- A shock sensor's brass housing is covered in rubber. This part brings the welding current, 350 A at 60 % duty, out through the rubber to a strap.
- Measured from the housing's axis, its milled flat lies at 23.5 mm and is 18 mm long and 9.7 mm wide.
- The top of the rubber pad lies at 26.5 mm. The rubber can be holed to suit and should close round the part.
- The strap's lug is 16 mm wide and flat, with a 6.4 mm hole. An M6 screw pulls it toward the housing.
- The joint must stay tight as it heats and cools, so the rubber may not carry the screw's force.
- Spatter and dust lie outside.
- 1,500 torches a year, one in each.

The screw's force has to go metal to metal, so the part is a solid ring slightly taller than the rubber. The pad's top stands 26.5 − 23.5 = 3.0 mm above the flat. I make the ring 3.2 mm, and the lug sits 0.2 mm clear of the pad.

It is turned from copper bar, and both faces are faced, since both carry current. Ø16 matches the lug's width and fits the flat's length; across, it overhangs the flat by about 3 mm on each side. The 6.4 mm bore clears the M6 screw. Inside the 0.3 mm chamfers, about 150 mm² bear on the lug but only some 105 mm² on the narrow flat, where 350 A is 3.3 A/mm².

The plain round outside suits the rubber, whose hole can be made smaller and stretched over it as a seal. The chamfers help it through and leave no burr on the outer edges. The bore's edges have no chamfer, so both are deburred after facing: a burr there would hold the lug or the ring off its seat.

The model, in CadQuery:

```python
"""Terminal spacer, along X: x = 0 is the face on the housing's flat, 23.5 mm from the housing's axis; the lug lies on the other face."""

import cadquery as cq

LUG_HOLE = 6.4
SPACER_D = 16
SPACER_L = 3.2

# Brings the current out through the rubber to the strap's lug
spacer = (
    cq.Workplane("YZ")
    .circle(SPACER_D / 2)
    .extrude(SPACER_L)
    .edges("%CIRCLE")
    .chamfer(0.3)
    .faces(">X")
    .workplane()
    .hole(LUG_HOLE)
)

result = spacer
```
